Two of these hang the chain sheaves from the head of a lift mast. The datum is the sheave axis and the bracket's inner face.
- The mast head's flat underside is 65 mm above the axis. It extends 40 mm from the axis toward the forks, and can be welded.
- The sheave turns on a stub with a 24.94 mm spigot, 11 mm long, and a 44 mm collar that is welded to the inner face.
- At rated load the chain pulls the stub down with 16 kN, 16.5 mm inside the inner face.
- A carriage plate travels past 29 mm outside the inner face and must not touch.
- 200 a year, indoor use, lifting all day.

The chain pulls beside the plate, so bending across the thickness decides this bracket. In a 20 mm plate the lever to the middle is 16.5 + 10 = 26.5 mm and the moment 424 N m.

The weakest section is level with the axis, where the 25 mm hole leaves 43 of the 68 mm width. Bending gives 424,000 / 2,867 = 148 MPa and the direct pull 19, so 167 together. S355 carries that with room for years of lifting. In 12 mm plate the same sum passes 350 MPa.

Twenty millimetres still leaves 9 to the passing carriage. The plate is laser-cut with a straight top edge for the weld to the head, and its lower corners are rounded to 30 mm, where there is no load. Only the hole needs accuracy, because it places the sheave, so it is reamed in a jig after cutting.

The model, in FreeCAD:

```python
"""Sheave bracket, drawn about the sheave axis with z up. y = 0 is the middle of its thickness, 10 mm from the inner face."""

import FreeCAD as App
import Part
from FreeCAD import Vector

NEAR = Vector(0, -1, 0)
INNER_TOP = 1955
HEAD_T = 40
THICK = 20
HEAD_Z = INNER_TOP - HEAD_T
STUB_HOLE = 25
SHEAVE_Z = 1850

plate = Part.makeBox(2 * 34, THICK, HEAD_Z - SHEAVE_Z + 34, Vector(-34, -THICK / 2, -34))
bottom_corners = [
    e for e in plate.Edges
    if abs(e.CenterOfMass.x) > 33.9 and e.CenterOfMass.z < -33.9
]
plate = plate.makeFillet(30, bottom_corners)
plate = plate.cut(Part.makeCylinder(STUB_HOLE / 2, THICK, Vector(0, THICK / 2, 0), NEAR))

result = plate
Part.show(result)
```
